- Upper clamp plate of a quadcopter's core, running aft as the floor of the radio bay.
- Datum: centre of the board stack, +y aft, mm.
- It lies on four arms, 14 wide and 6 thick. M3 screws come up through them at (±15.25, ±15.25), (±31.4, -27.0) and (±30.1, 28.6).
- The inner four screws run on up through a 54 x 52 circuit board close above, which hides them.
- M3 posts stand on top at (±28, -38), (±25, 42) and (±17, 104), screwed from below.
- A video transmitter is screwed from below at (±15.25, 60.75) and (±15.25, 91.25).
- Each arm lifts 35 N at 172 beyond its outer screw. Over the 20 between its screws, that puts 336 N on the outer one.
- Dry air, steady vibration. 3,000 a year.

The screws come from below, and a board covers the inner four, so no spanner can hold loose nuts there. The deck therefore carries its own threads: eight 4.2 mm holes, drilled in a jig, take press nuts from above. The screw's pull draws each nut down onto the plate. With a 6.3 mm flange, 336 N bears on 17 mm², or 19 MPa, which 6061-T6 takes easily.

The plate is 2.5 mm sheet, laser-cut and anodised. It spreads into four ears over the arms and narrows to a tail for the transmitter and rear posts. The posts and transmitter have plain 3.2 mm holes. The front post holes lie beside the arms, so a 5.7 mm screw head under the deck clears the arm by 1 mm.

Two windows, each with a cross of 4 mm braces, take out weight where nothing is screwed down.

The part in FreeCAD (millimetres):

```python
"""Deck. Clamps the arm roots and runs on aft as the floor of the radio bay."""

import math
import FreeCAD as App
import Part
from FreeCAD import Vector

SIDES = (1, -1)
CORNERS = ((-1, -1), (-1, 1), (1, 1), (1, -1))  # front right, rear right, rear left, front left
M3_HOLE = 3.2
PLATE_T = 2.5
FRONT_POST = (28, -38)
MID_POST = (25, 42)
TAIL_POST = (17, 104)
STACK = 30.5  # standard flight stack and transmitter pattern
PRESS_NUT_HOLE = 4.2
WINDOW_R = 1.6
FRONT_SWEEP = 36  # degrees from the cross axis
REAR_SWEEP = 42
ARM_BOLT = 20
DECK_EDGE = [(19, -30, 5), (23, -44, 4), (34, -43, 4), (41, -25, 4), (26, -12, 8), (26, 12, 8), (41, 26, 4), (32, 38, 4), (30, 48, 4), (21, 51, 4), (21, 96, 6), (22.5, 111, 5)]
DECK_WINDOWS = [(0, 24, 24), (76, 22, 26)]
BRACE_W = 4
VTX_Y = 76


def arm_angle(sx, sy):
    sweep = REAR_SWEEP if sy > 0 else FRONT_SWEEP
    return math.degrees(math.atan2(sy * math.sin(math.radians(sweep)), sx * math.cos(math.radians(sweep))))


def on_arm(corner, along):
    """A place in plan: along an arm from its stack screw."""
    (sx, sy), a = corner, math.radians(arm_angle(*corner))
    return (sx * STACK / 2 + along * math.cos(a), sy * STACK / 2 + along * math.sin(a))


def pair(*places):
    return [(side * x, y) for x, y in places for side in SIDES]


STACK_SCREWS = [on_arm(c, 0) for c in CORNERS]
ARM_SCREWS = [on_arm(c, ARM_BOLT) for c in CORNERS]
BAY_POSTS = pair(FRONT_POST, MID_POST, TAIL_POST)
VTX_SCREWS = [(x, y + VTX_Y) for x, y in STACK_SCREWS]


def rounded(corners):
    """A face from corners (x, y, radius)."""
    points = [Vector(x, y, 0) for x, y, radius in corners]
    arcs = []
    for i, (x, y, radius) in enumerate(corners):
        p = points[i]
        back = (points[i - 1] - p).normalize()
        ahead = (points[(i + 1) % len(points)] - p).normalize()
        half = back.getAngle(ahead) / 2
        reach = radius / math.tan(half)
        middle = p + (back + ahead).normalize() * (radius / math.sin(half) - radius)
        arcs.append((p + back * reach, middle, p + ahead * reach))
    edges = []
    for i, (start, middle, end) in enumerate(arcs):
        edges.append(Part.LineSegment(arcs[i - 1][2], start).toShape())
        edges.append(Part.Arc(start, middle, end).toShape())
    return Part.Face(Part.Wire(edges))


def both_halves(edge):
    return rounded(edge + [(-x, y, r) for x, y, r in reversed(edge)])


def braced_windows(rows):
    """Four triangles round a cross brace, for each row."""
    windows = []
    for y, width, length in rows:
        slant = math.atan2(length, width)
        dx = BRACE_W / 2 / math.sin(slant)
        dy = BRACE_W / 2 / math.cos(slant)
        w, h = width / 2, length / 2
        for side in SIDES:
            for triangle in (
                [(0, dy), (w - dx, h), (dx - w, h)],
                [(dx, 0), (w, dy - h), (w, h - dy)],
            ):
                windows.append(rounded([(side * px, y + side * py, WINDOW_R) for px, py in triangle]))
    return windows


def holes(places, diameter):
    return [Part.makeCylinder(diameter / 2, PLATE_T, Vector(x, y, 0)) for x, y in places]


deck = both_halves(DECK_EDGE).extrude(Vector(0, 0, PLATE_T))
cuts = [window.extrude(Vector(0, 0, PLATE_T)) for window in braced_windows(DECK_WINDOWS)]
cuts += holes(STACK_SCREWS + ARM_SCREWS, PRESS_NUT_HOLE)
cuts += holes(BAY_POSTS + VTX_SCREWS, M3_HOLE)

result = deck.cut(cuts)
Part.show(result)
```
